- Fixed half of a concealed door hinge, inside a tug's sheet-metal shell. Two per door, 240 a year.
- Datum: the vertical hinge axis.
- Shell: flat 2.5 mm steel wall, its inner face 7.5 mm from the axis. The door opening's edge is 17 mm to one side, and a bend in the wall begins nearly 18 mm to the other.
- A shoulder screw, M4 with 8 mm of thread, enters along the axis. Its 5 mm shoulder carries the door's arm on the lug's outer face.
- The two lugs' outer faces are 70 mm apart.
- The door weighs about 0.6 kg, with its centre up to 110 mm from the axis.
- Opened by hand for charging and switching.

The door's weight asks little: 0.6 x 9.81 x 0.11 = 0.65 N m, or about 9 N at each lug. The thread and the weld set the size.

I cut the lug from 6 mm S235, which gives M4 one and a half diameters of thread. It is laser-cut, then tapped in a jig, and welded to the shell before coating.

The outline is a trapezium. Its foot is 26 mm long for a good weld and still leaves at least 4 mm to the door opening and to the bend. It narrows to 12 mm at the top, 7 mm beyond the axis, so about 5 mm of steel remains past the thread. The top corners are rounded to 4 mm.

The shape is symmetrical, so the same piece serves as upper and lower lug, with the screw entering from either face.

The model, in OpenSCAD:

```openscad
// Hinge lug.

$fn = 96;

SHEET = 2.5;
HINGE_IN = 10;
HINGE_T = 6;

back = HINGE_IN - SHEET;
top = 7;
half_back = 13;
half_top = 6;
corner_r = 4;
hole_d = 4;
eps = 0.01;

// Angle between the top edge and a sloping side
turn = atan2(top + back, half_back - half_top);
corner_x = half_top - corner_r * tan(turn / 2);

module flat() {
    hull() {
        polygon([[-half_back, -back], [half_back, -back], [0, 0]]);
        for (side = [-1, 1])
            translate([side * corner_x, top - corner_r])
                circle(r = corner_r);
    }
}

difference() {
    linear_extrude(height = HINGE_T)
        flat();
    translate([0, 0, -eps])
        cylinder(d = hole_d, h = HINGE_T + 2 * eps);
}
```
